Between the freewheels and the upper bearing of a helicopter's rotor shaft there is a gap of 61 mm. The shaft's lift, up to 900 N, has to cross it. The same piece must let a fixed Hall sensor count the rotor's turns, at up to 1,100 rpm.

Measured from the lower end of the gap: the top of a 1 mm shim ring, 20 by 28 mm, lies at 0; the inner ring of a 6004 bearing, with a land 27 mm across, begins at 61 mm. The shaft is 19.99 mm in diameter. The sensor is 8 mm thick and looks at the shaft from the side at a height of 43 mm, with its tip 18 mm from the axis. The housing round the upper part is bored to 43 mm. The sensor answers to disc magnets of 6 × 3 mm.

Make 30 a year.

Lift only compresses this piece, so a plain tube does most of the work. With 26 mm outside and a 20.1 mm bore it has 214 mm² and sees 4 MPa. The outside stays within the bearing's 27 mm land, clear of its outer ring.

I turn it from 7075-T6. Steel would be stronger than needed and would draw the magnets' field away from the sensor.

At the sensor's height the sleeve grows to a band of 32 mm, 12 mm wide. That brings its surface within 2 mm of the sensor's tip. Two pockets, 6.1 mm across and 3.5 mm deep, take the magnets, so they lie half a millimetre below the surface. They sit opposite each other for balance and give two pulses a turn.

A threaded M4 hole at 90° to them takes a set screw that makes the sleeve turn with the shaft. The thick band gives it almost 6 mm of thread.

CAD program (FreeCAD, mm):

```python
"""Mast sleeve. Passes the lift from the freewheels to the upper bearing, and carries the magnets that the rotor's sensor counts.

Heights are the helicopter's: the lower end of the gap lies at z = 575, and z points up."""

import FreeCAD as App
import Part
from FreeCAD import Vector

SLIP = 0.1  # play of the sleeve's bore on the shaft
PULLEY_FACE = 24
PULLEY_HUB = 30
STAGE_Z = (520, 552)  # heights at which the teeth of the drive's two belt stages begin; the freewheels sit in the upper stage's pulley
MAST_D = 20
MAST_COLLAR = 26
FREEWHEEL, FREEWHEEL_Z, MAST_SHIM = (20, 47, 14), STAGE_Z[1] + PULLEY_FACE - PULLEY_HUB, (28, 20, 1)  # CSK 20 PP, keyed in both rings
TOWER_BEARING_Z = 636
SENSOR_Z = 618
MAGNET_BAND = 32


def bore(d, depth, way):
    """A radial hole's cutter, depth deep from the magnet band and 1 mm proud of it."""
    return Part.makeCylinder(d / 2, depth + 1, Vector(0, 0, SENSOR_Z) + way * (MAGNET_BAND / 2 - depth), way)


SLEEVE_Z = FREEWHEEL_Z + 2 * FREEWHEEL[2] + MAST_SHIM[2]  # the shim is chosen to leave the mast 0.1 of end float
SLEEVE_LENGTH = TOWER_BEARING_Z - SLEEVE_Z

sleeve = Part.makeCylinder(MAST_COLLAR / 2, SLEEVE_LENGTH, Vector(0, 0, SLEEVE_Z))
sleeve = sleeve.fuse(Part.makeCylinder(MAGNET_BAND / 2, 12, Vector(0, 0, SENSOR_Z - 6))).removeSplitter()
sleeve = sleeve.cut(Part.makeCylinder((MAST_D + SLIP) / 2, SLEEVE_LENGTH + 2, Vector(0, 0, SLEEVE_Z - 1)))
for way in (Vector(1, 0, 0), Vector(-1, 0, 0)):
    sleeve = sleeve.cut(bore(6.1, 3.5, way))
sleeve = sleeve.cut(bore(4, 7, Vector(0, 1, 0)))

result = sleeve
Part.show(result)
```
